- Holds the lower end of an upright lift screw in a vehicle's lift.
- Datum: top of the mounting plate, on the screw's axis, heights upward.
- Plate: 10 mm aluminium with a 40 mm bore and four M5 threads on a 52 mm circle.
- Ball bearing 6002 (15 x 32 x 9) from 3 to 12 mm. A locknut clamps its inner ring from below.
- Thrust bearing 51103 (17 x 30 x 9) from 16 to 25 mm.
- A pulley with a 42 mm hub turns above 25 mm.
- Loads: up to 1.5 kN down and 0.2 kN up, with a sideways belt pull of a few hundred newtons. Slow turning, 180 rpm.
- Tightening the locknut must not preload the balls.
- 800 a year.

Both bearings must share one axis with the plate's bore, so the block is a turned part in 6061. The pilot and the ball bearing's seat are cut in one chucking.

The pilot is 39.94 mm across and 3 mm long. A flange 62 mm across and 8 mm thick takes the four M5 screws. Above it a 40 mm boss ends at 21 mm, which is 4 mm below the pulley.

The 32 mm seat is open from below and ends at 12.2 mm. The ball bearing's outer ring can slide 0.2 mm before it meets the shoulder, so the locknut clamps only the inner ring. An upward pull closes that 0.2 mm, and then the shoulder holds.

Downward load rests on the web between the bearings, 3.8 mm thick at the seat's edge. There 1.5 kN bends it to about 26 MPa.

CAD program (build123d, mm):

```python
"""Bearing block."""

import math
from build123d import *

def ring(count, circle, start=0):
    """Even places on a bolt circle of that diameter."""
    return [(circle / 2 * math.cos(a), circle / 2 * math.sin(a)) for a in (math.radians(start + 360 * k / count) for k in range(count))]


CLEAR = {3: 3.4, 4: 4.5, 5: 5.5, 6: 6.6, 8: 9}
LEAD_IN = 0.5
PILOT_PLAY = 0.06
FOOT_FLOAT = 0.2  # the 6002's outer ring slides in its H7 seat and stays this far from the shoulder, so that the locknut loads no ball
RADIAL = (15, 32, 9)
THRUST = (17, 30, 9)
RADIAL_SEAT = RADIAL[1]
HOUSING_PILOT, HOUSING_FLANGE, HOUSING_FLANGE_T, HOUSING_SCREWS = 40, 62, 8, ring(4, 52, 45)
RADIAL_Z, THRUST_Z = 3, 16
RADIAL_TOP = RADIAL_Z + RADIAL[2]
HOUSING = [(RADIAL_SEAT / 2, -3, LEAD_IN), ((HOUSING_PILOT - PILOT_PLAY) / 2, -3, LEAD_IN), ((HOUSING_PILOT - PILOT_PLAY) / 2, 0), (HOUSING_FLANGE / 2, 0, LEAD_IN),
           (HOUSING_FLANGE / 2, HOUSING_FLANGE_T, LEAD_IN), (20, HOUSING_FLANGE_T), (20, THRUST_Z + 5, LEAD_IN), (THRUST[1] / 2 + 0.1, THRUST_Z + 5, LEAD_IN), (THRUST[1] / 2 + 0.1, THRUST_Z),
           (9, THRUST_Z), (9, RADIAL_TOP + 1), (13, RADIAL_TOP + 1), (13, RADIAL_TOP + FOOT_FLOAT), (RADIAL_SEAT / 2, RADIAL_TOP + FOOT_FLOAT)]
DOWN = (Align.CENTER, Align.CENTER, Align.MAX)


def corners(points):
    """Each corner of a closed outline (x, y, chamfer, radius) as its way in, the middle of its arc if it has one, and its way out."""
    out = []
    for k, p in enumerate(points):
        before, here, after = (Vector(*q[:2]) for q in (points[k - 1], p, points[(k + 1) % len(points)]))
        chamfer_size, radius = (*p[2:], 0, 0)[:2]
        a, b = (before - here).normalized(), (after - here).normalized()
        half = math.acos(max(-1, min(1, a.dot(b)))) / 2
        back = radius / math.tan(half) if radius else chamfer_size
        middle = here + (a + b).normalized() * (radius / math.sin(half) - radius) if radius else None
        out.append((here + a * back, middle, here + b * back))
    return out


def section(points, plane=Plane.XZ):
    """The face inside such an outline."""
    turns, edges = corners(points), []
    for (start, middle, end), (following, _, _) in zip(turns, turns[1:] + turns[:1]):
        if middle is not None:
            edges.append(Edge.make_three_point_arc(start, middle, end))
        elif (end - start).length > 1e-6:
            edges.append(Edge.make_line(start, end))
        if (following - end).length > 1e-6:
            edges.append(Edge.make_line(end, following))
    return plane * Face(Wire(edges))


def level(z):
    return Plane.XY.offset(z)


def holes(plane, spots, d, depth):
    with Locations(plane), Locations(*spots):
        Cylinder(d / 2, depth, align=DOWN, mode=Mode.SUBTRACT)


with BuildPart() as p:
    revolve(section(HOUSING), Axis.Z)
    holes(level(HOUSING_FLANGE_T), HOUSING_SCREWS, CLEAR[5], HOUSING_FLANGE_T)

result = p.part
```
